- The base of a rover's arm: it takes the arm's whole moment from the turret drive to two body rails.
- Datum: the turret axis at the top of a 3 mm deck plate, x along the rails.
- Rails at y = ±80 mm, with M5 screws at x = ±45.
- Drive on top: 78 mm across, twelve M4 screws from below on a 69 mm circle from 15°. Its 56 mm brake hangs down through the foot and the deck. Motor leads pass down at x = −35.
- A cover with a 200 mm flange stands round the drive, with M4 screws from above on a 188 mm circle at 22.5, 157.5, 202.5 and 337.5°.
- Load: 87 N m of tilt in any direction, 229 at a hard stop; 40 N m of turning, 92 at peak.
- One a year, used outdoors.

The moment has to go sideways from a 69 mm screw circle to rails 80 mm out, so the metal belongs in two broad webs toward the rails. Fore and aft it can go: two windows between 48 and 88 mm radius leave a 12 mm rim there, which carries the cover's tapped holes.

I take a 200 mm disc of 8 mm 6061, laser-cut and then drilled. With the arm out sideways each rail takes 87 / 0.16 = 544 N. At the drive's screws that bends about 58 mm of net width with 25 N m, or 40 MPa, and 105 MPa at a hard stop. With the arm ahead each web twists instead, at about 35 MPa of shear.

The drive's holes are 4.2 mm, close on M4, because those screws also hold the turning torque. A 59 mm hole clears the brake, and an 8 mm slot beside it passes the leads.

CAD program (build123d, mm):

```python
"""Turret foot."""

from math import cos, radians, sin
from types import SimpleNamespace as Sizes
from build123d import *

CLEAR = {3: 3.4, 4: 4.5, 5: 5.5, 6: 6.6, 8: 9, 10: 11}  # clearance holes
DRIVE_HOLE = 4.2  # drilled in metal, close on the M4 screws that carry a joint's torque in shear
NOSE_RAIL_Y = 80
TURRET_FOOT_D = 200
TURRET_FOOT_T = 8
TURRET_COVER_SCREWS, FOOT_WINDOW = (188, (22.5, 157.5, 202.5, 337.5)), (48, 88, 48)  # circle and angles; radii and half angle
TURRET_SCREWS = [(x, y) for x in (-45, 45) for y in (-NOSE_RAIL_Y, NOSE_RAIL_Y)]
SMALL = Sizes(name="Small", size=20, od=95, flange=8, pcd=84, screw=3, body=74, depth=25.5, out_z=19, bore=21, shaft=26, out_d=62, out_pcd=46, out_n=8,
              in_d=34, in_pcd=27.5, in_z=-31.5, stator=60, stack=10, winding=4.5, gap_d=43, rotor_bore=33, hub=16, rear=-55,
              rated=40, kind="hollow unit", rod=112, motor=0.5, grams=(938, 276, 120, 140, 54))
LARGE = Sizes(name="Large", size=25, od=115, flange=9, pcd=102, screw=4, body=90, depth=27.5, out_z=21, bore=29, shaft=35, out_d=76, out_pcd=57, out_n=12,
              in_d=42, in_pcd=35.5, in_z=-33.5, stator=70, stack=18, winding=5, gap_d=51, rotor_bore=40, hub=26, rear=-66,
              rated=87, kind="high-torque hollow unit", rod=127, motor=1.25, grams=(1428, 420, 200, 273, 112))
BRAKE_PLATE_T = 4
BRAKE_D = 56
BRAKE_L = 29
ENCODER_GAP = 5
MAGNET = (6, 2.5)
MAGNET_GAP = 2.4
MAGNET_GRIP = 5
for _s in (SMALL, LARGE):
    _s.stack_z, _s.neck_d, _s.neck_z, _s.rear_d, _s.rear_pcd = _s.in_z - 4.5, _s.body + 6, -_s.depth - 5, _s.stator + 18, _s.stator + 9
    _s.brake_z = _s.rear - BRAKE_PLATE_T
    _s.rod_end = _s.brake_z - BRAKE_L - ENCODER_GAP + MAGNET_GAP + MAGNET[1]
    _s.shaft_end = _s.rod_end + MAGNET_GRIP + 0.6
UP, CUT, MIDDLE = (Align.CENTER, Align.CENTER, Align.MIN), Mode.SUBTRACT, [(0, 0)]


def polar(r, angle):
    return r * cos(radians(angle)), r * sin(radians(angle))


def ring(pcd, count, start=0):
    return [polar(pcd / 2, start + 360 * k / count) for k in range(count)]


def boss(d, z0, z1, at=MIDDLE, on=Plane.XY, mode=Mode.ADD):
    with Locations(*[on.location * Pos(x, y, min(z0, z1)) for x, y in at]):
        Cylinder(d / 2, abs(z1 - z0), align=UP, mode=mode)


def hole(d, z0, z1, at=MIDDLE, on=Plane.XY):
    boss(d, z0, z1, at, on, CUT)


def slot(length, width, z0, z1, on=Plane.XY, mode=CUT):
    with BuildSketch(on.offset(z0)) as shape:
        SlotOverall(length, width)
    extrude(shape.sketch, amount=z1 - z0, dir=on.z_dir, mode=mode)


def rear_screws(s):
    return ring(s.rear_pcd, 12, 15)


def turret_cover_screws():
    return [polar(TURRET_COVER_SCREWS[0] / 2, angle) for angle in TURRET_COVER_SCREWS[1]]


r0, r1, half = FOOT_WINDOW
with BuildPart() as foot:
    boss(TURRET_FOOT_D, 0, TURRET_FOOT_T)
    with BuildSketch() as windows:
        Circle(r1)
        Circle(r0, mode=CUT)
        for s in (-1, 1):
            Polygon((0, 0), polar(s * 2 * r1, half), polar(s * 2 * r1, 180 - half), align=None, mode=CUT)
        fillet(windows.vertices(), 8)
    extrude(amount=TURRET_FOOT_T, mode=CUT)
    hole(BRAKE_D + 3, 0, TURRET_FOOT_T)
    slot(SMALL.rear_d / 2, 8, 0, TURRET_FOOT_T, Plane(origin=(-SMALL.rear_d / 4, 0, 0)))  # for the motor's leads
    hole(DRIVE_HOLE, 0, TURRET_FOOT_T, rear_screws(SMALL))
    hole(CLEAR[5], 0, TURRET_FOOT_T, TURRET_SCREWS)
    hole(4, 0, TURRET_FOOT_T, turret_cover_screws())

result = foot.part
```
